We need 600 shafts a year for a 3,000 rpm servo motor, with 9.6 N m at peak. Heights run from the motor's mounting face, upward.

- Clamp hub: bore 19, mouth at -21, bottom at -44.
- Lip seal: 25 mm, from -3 to 4.
- Front bearing: bore 25, from 8 to 23, held both ways; a DIN 471 circlip fits under it.
- Rotor: bore 30, from 52 to 112, bonded, pushed on from below.
- Brake hub: bore 20, from 166 to 182, with a 6 × 6 × 14 key and a circlip above. The brake holds 4 N m; its body leaves a 36 mm hole from 156.
- Rear bearing: bore 15, from 192.5 to 203.5.
- Encoder: bore 8, from 210.5 to 220, pulled down by an M4 screw.

All seats must run true within 0.02, since the encoder and a 0.6 mm air gap depend on it.

The order of fitting gives the profile. A collar of 36 mm at 112 to 120 stops the rotor, and the shaft steps down from it both ways: 30, 25 and 19 below, then 24, 20, 15 and 8 above. Every part passes the seats before its own. For the front bearing's sake, the land under the lip seal is ground to 24.96 ± 0.01 mm, from -6 up to the circlip groove at 6.7. At the k5 size of the bearing's seat, the ring would be forced over it with up to 0.021 mm of interference and could score it; now even the smallest ring, of 24.99 mm, has 0.02 mm of play there.

Strength is not the issue: 9.6 N m in the 19 mm end gives 7 MPa of shear. Wear under the lip seal is, so I take 42CrMo4 and harden it there. The shaft is turned, keywayed, hardened, then ground on all its seats in one setting between centres, which keeps them on one axis. A flat end and a plain M4 hole would give the grinder's centres no cone to bear on. So the lower end has a 60° centre 6 mm wide, with a 2.5 mm pilot hole that keeps the grinder's tip free, and the mouth of the M4 hole has a 60° countersink 5.5 mm wide.

Both bearing seats are k5. The front ring is held between the 30 mm shoulder and a circlip groove. The rotor seat is 0.03 under size for the adhesive; brake hub and encoder slip on with 0.02. The keyway is 3.5 deep, and the brake's 4 N m presses its wall with 400 N. The lower end stops at -40, 4 mm short of the hub's bottom.

The part in OpenSCAD (millimetres):

```openscad
// Motor shaft.

$fn = 96;

THREAD_M4 = [4, 0.7, 3.3];  // size, pitch, tap drill
LEAD_IN = 0.5;
MOTOR_TOP = 208;
SPIGOT_H = 3;
END_SPIGOT_H = 2;
STATOR_Z = [52, 112];
ROTOR_BORE = 30;
FRONT_BEARING = [25, 52, 15];  // 6205 C3
FRONT_BEARING_Z = 8;
REAR_BEARING = [15, 35, 11];
WAVE_H = 2.5;
REAR_SEAT_Z = 206;
FRONT_SEAT_D = FRONT_BEARING[0] + 0.011;  // k5, drawn at the upper limit
REAR_SEAT_D = REAR_BEARING[0] + 0.009;
REAR_BEARING_Z = REAR_SEAT_Z - WAVE_H - REAR_BEARING[2];
FRONT_BEARING_TOP = FRONT_BEARING_Z + FRONT_BEARING[2];
SHAFT_CLIP = [23.9, 1.2, 1.3];  // DIN 471: groove, ring, slot
HUB_CLIP = [19, 1.2, 1.3];
SHAFT_D = 19;
SHAFT_OUT = 40;
SHAFT_COLLAR_D = 36;
SHAFT_COLLAR_H = 8;
SHAFT_NECK_D = 24;
SHAFT_TAIL_D = 8;
SHAFT_TOP = 220;
ROTOR_GLUE = 0.03;  // the rotor is bonded on its seat
SLIP_PLAY = 0.02;  // brake hub and encoder slip on theirs
SHAFT_SEAL_D = 24.96;  // plus or minus 0.01: the front bearing passes this land freely
SHAFT_CENTRE = 6;  // 60 degree centre in the lower end
CENTRE_DRILL = 2.5;
CENTRE_DEEP = [5.5, 6.2];  // its pilot hole, to the full width and to the point
TAIL_CENTRE = 5.5;  // 60 degree countersink at the mouth of the M4 hole
BRAKE_BORE = 20;
BRAKE_HUB_Z = [166, 182];
KEY_W = 6;  // DIN 6885
KEY_L = 14;
KEY_DEEP = 3.5;
KEY_Z = (BRAKE_HUB_Z[0] + BRAKE_HUB_Z[1]) / 2;
ENCODER_Z = MOTOR_TOP + END_SPIGOT_H;
TAIL_THREAD_DEPTH = 9;

ROTOR_SEAT = ROTOR_BORE - ROTOR_GLUE;
BRAKE_SEAT = BRAKE_BORE - SLIP_PLAY;
ENCODER_SEAT = SHAFT_TAIL_D - SLIP_PLAY;
LOWER_CENTRE = [
    [0, CENTRE_DEEP[1] - SHAFT_OUT],
    [CENTRE_DRILL / 2, CENTRE_DEEP[0] - SHAFT_OUT],
    [CENTRE_DRILL / 2, (SHAFT_CENTRE - CENTRE_DRILL) / 2 * sqrt(3) - SHAFT_OUT],
    [SHAFT_CENTRE / 2, -SHAFT_OUT]
];
SEAL_LAND_END = FRONT_BEARING_Z - SHAFT_CLIP[2] / 2;  // the step to the bearing's seat falls in the circlip groove
SHAFT_PROFILE = concat(LOWER_CENTRE, [
    [SHAFT_D / 2, -SHAFT_OUT, -1],
    [SHAFT_D / 2, -SPIGOT_H - 3, 1],
    [SHAFT_SEAL_D / 2, -SPIGOT_H - 3, -1],
    [SHAFT_SEAL_D / 2, SEAL_LAND_END],
    [FRONT_SEAT_D / 2, SEAL_LAND_END],
    [FRONT_SEAT_D / 2, FRONT_BEARING_TOP],
    [ROTOR_SEAT / 2, FRONT_BEARING_TOP, -LEAD_IN],
    [ROTOR_SEAT / 2, STATOR_Z[1]],
    [SHAFT_COLLAR_D / 2, STATOR_Z[1], -LEAD_IN],
    [SHAFT_COLLAR_D / 2, STATOR_Z[1] + SHAFT_COLLAR_H, -LEAD_IN],
    [SHAFT_NECK_D / 2, STATOR_Z[1] + SHAFT_COLLAR_H, 2],
    [SHAFT_NECK_D / 2, BRAKE_HUB_Z[0], -LEAD_IN],
    [BRAKE_SEAT / 2, BRAKE_HUB_Z[0]],
    [BRAKE_SEAT / 2, REAR_BEARING_Z, -LEAD_IN],
    [REAR_SEAT_D / 2, REAR_BEARING_Z],
    [REAR_SEAT_D / 2, ENCODER_Z, -LEAD_IN],
    [ENCODER_SEAT / 2, ENCODER_Z],
    [ENCODER_SEAT / 2, SHAFT_TOP, -LEAD_IN],
    [TAIL_CENTRE / 2, SHAFT_TOP],
    [0, SHAFT_TOP - TAIL_CENTRE / 2 * sqrt(3)]
]);

function xy(p) = [p[0], p[1]];
function unit(v) = v / norm(v);

// One right-angled corner: size rounds it, or chamfers it if negative.
function corner(here, back, on, size) =
    size < 0
        ? [here - back * size, here - on * size]
        : [for (i = [0 : 16]) let (t = i * 90 / 16)
            here + size * (back * (1 - sin(t)) + on * (1 - cos(t)))];

// A closed outline; a third number in a point rounds or chamfers that corner.
function corners(points) = let (n = len(points)) [
    for (i = [0 : n - 1])
        let (p = points[i], here = xy(p))
        each len(p) == 2
            ? [here]
            : corner(here,
                     unit(xy(points[(i + n - 1) % n]) - here),
                     unit(xy(points[(i + 1) % n]) - here),
                     p[2])
];

// A blind tapped hole down from z = 0, with the tap drill's run-on and point.
module tapped(thread_size, thread) {
    core = thread_size[2] / 2;
    deep = thread + 3 * thread_size[1];
    rotate_extrude()
        polygon([
            [0, 0],
            [thread_size[0] / 2, 0],
            [thread_size[0] / 2, -thread],
            [core, -thread],
            [core, -deep],
            [0, -deep - core * tan(20)]
        ]);
}

module clip_groove(clip, z) {
    rotate_extrude()
        translate([clip[0] / 2, z])
            square([2, clip[2]]);
}

module key_slot() {
    translate([BRAKE_BORE / 2 - KEY_DEEP, 0, KEY_Z])
        rotate([90, 0, 90])
            linear_extrude(KEY_W)
                hull()
                    for (side = [-1, 1])
                        translate([0, side * (KEY_L - KEY_W) / 2])
                            circle(d = KEY_W);
}

module motor_shaft() {
    difference() {
        rotate_extrude()
            polygon(corners(SHAFT_PROFILE));
        clip_groove(SHAFT_CLIP, FRONT_BEARING_Z - SHAFT_CLIP[2]);
        clip_groove(HUB_CLIP, BRAKE_HUB_Z[1]);
        key_slot();  // the brake's key
        translate([0, 0, SHAFT_TOP])
            tapped(THREAD_M4, TAIL_THREAD_DEPTH);
    }
}

motor_shaft();
```
